A press may close only while its robot's arm is up or its carriage is outside the mould area. An inductive switch on the carriage must see steel throughout that zone; this part is the steel.

- Datum: beam's left end, its rear face, and a row of threads in that face; mm.
- The threads are M6, every 125 from x 1,750 to 3,250, at z 0.
- The switch is 12 across and looks down, its tip at y 15, z 48. It sees steel up to 4 away. Its x is 236 plus the carriage's travel, which ends at 2,700.
- The zone must begin at any travel from 1,300 to 1,700, and last to the end.
- Other parts on the beam's rear face reach up to z -18.
- No load but vibration; oil mist.
- 80 a year.

The longest zone runs from 1,300 to 2,700, so 1,400 mm of steel is the least. I make it 1,500, which leaves 100 mm past the end of travel at that setting.

A simple angle does the job: 3 mm S235, laser-cut and bent once. Its upper leg is 25 wide, so the switch's 12 mm face lies wholly over flat metal, clear of the bend. The leg's top is at z 45, a gap of 3 mm. The other leg, 58 high, lies on the beam.

For the setting, four slots each let a screw travel 125 mm, exactly one pitch of the threads. Where one thread's range ends, the next begins, so every position can be reached without new threads. The slots are 375 apart, three pitches, and all four screws always find a thread. But the screws hold the setting only by friction: if vibration loosens them, slots alone let the angle slide up to 125 mm toward the mould, and the switch then reports the carriage outside too early. So the angle has a 5 mm hole at z 10, midway between the first two slots; once the angle is set, the beam is drilled through this hole for a 5 x 12 spring pin, which sits 9 mm deep in the beam and keeps the angle in place. Powder coating protects it from the oil.

CAD program (OpenSCAD, mm):

```openscad
// Zone cam.
// An angle on the beam's rear face; each slot spans one pitch of the beam's threads.
// Here x counts from the angle's left end and z from its top, 45 above the threads.

$fn = 96;
eps = 0.01;

CLEAR_6 = 6.6;
ZONE_L = 1500;
ZONE_W = 25;
ZONE_H = 58;
ZONE_SLOT_Z = -45;
ZONE_PITCH = 125;
ZONE_SLOTS = 4;
ZONE_SLOT_XS = [for (k = [0 : ZONE_SLOTS - 1]) (k + 0.5) * ZONE_L / ZONE_SLOTS];
ZONE_PIN_D = 5;  // a spring pin 5 x 12; the beam is drilled through its hole once the angle is set
ZONE_PIN_X = (ZONE_SLOT_XS[0] + ZONE_SLOT_XS[1]) / 2;
ZONE_PIN_Z = ZONE_SLOT_Z + 10;  // clear of the beam's threads at every setting
HEAVY_T = 3;

function arc(centre, r, from, to, steps = $fn / 4) =
    [for (i = [0 : steps])
        let (a = from + (to - from) * i / steps)
        centre + r * [cos(a), sin(a)]];

// The section of a bent angle; the inner radius is one thickness.
module folded(w, h, t) {
    bend = [2 * t, -2 * t];
    polygon(concat(
        [[w, 0]],
        arc(bend, 2 * t, 90, 180),
        [[0, -h], [t, -h]],
        arc(bend, t, 180, 90),
        [[w, -t]]
    ));
}

module slot(length, width) {
    hull()
        for (side = [-1, 1])
            translate([side * (length - width) / 2, 0])
                circle(d = width);
}

module zone_cam() {
    difference() {
        rotate([90, 0, 90])
            linear_extrude(ZONE_L)
                folded(ZONE_W, ZONE_H, HEAVY_T);

        translate([0, HEAVY_T + eps, 0])
            rotate([90, 0, 0])
                linear_extrude(HEAVY_T + 2 * eps) {
                    for (x = ZONE_SLOT_XS)
                        translate([x, ZONE_SLOT_Z])
                            slot(ZONE_PITCH + CLEAR_6, CLEAR_6);
                    translate([ZONE_PIN_X, ZONE_PIN_Z])
                        circle(d = ZONE_PIN_D);
                }
    }
}

zone_cam();
```
